- This is the bearing of a suspension rocker that carries one drive wheel of an indoor robot.
- The rocker is aluminium, 25 mm thick, with a 16 mm bore.
- A hardened and tempered steel pin, 11.96 mm in diameter, passes through it and is held in a fork. The fork's cheeks are 26 mm apart.
- The rocker swings from 5.5° down to 9.6° up, in short strokes at every sill and ramp. It never turns fully.
- Worst radial load is about 800 N, with the wheel locked and the robot's arm stretched out.
- The tyre runs 39.5 mm outboard of the rocker's middle, so it also tilts the bearing: 19 Nm when driving, up to 59 Nm when parked.
- The rocker must not rub on the cheeks.
- Dust and floor-cleaning water reach it. Greased at assembly.
- 200 a year.

Short swings under load suit a plain bearing better than balls, which would keep rolling over the same spots. Phosphor bronze runs well on a steel pin with a little grease, and it keeps the pin from wearing the aluminium. The tyre's tilting load rules: between the bore's 0.3 mm chamfers the pin bears on 25.1 mm, and 6 × 59,000/(12 × 25.1²) is 46.8 MPa at the ends. The radial load adds 800/(12 × 25.1), or 2.7 MPa. That makes 49.5 MPa, but only when parked.

I turn and bore it in one holding, so that outside and bore are concentric. The outside is 16.04 mm, a 0.04 mm press in the rocker. The bore is 12.04 mm; even if it closes by the whole interference, 0.04 mm of play is left on the pin.

The length does a second job. At 25.7 mm the bush stands 0.35 mm proud of each side of the rocker, so bronze meets the cheeks and aluminium never does. That leaves 0.15 mm of play at each end. The 0.5 mm outer chamfers start it in the bore.

The model, in CadQuery:

```python
"""Pivot bush."""

import cadquery as cq

PRESS = 0.04  # interference of a pressed bush
LEAD = 0.5  # lead-in chamfer
PIVOT_D = 12
BUSH_D = 16
CLEVIS_GAP = 26

half, bore = CLEVIS_GAP / 2 - 0.15, PIVOT_D + 0.04

result = (
    cq.Workplane("XY")
    .circle((BUSH_D + PRESS) / 2)
    .extrude(half, both=True)
    .faces("<Z or >Z")
    .edges()
    .chamfer(LEAD)
    .faces(">Z")
    .workplane(origin=(0, 0, half))
    .hole(bore)
    .edges(cq.selectors.RadiusNthSelector(0))
    .chamfer(0.3)
)
```
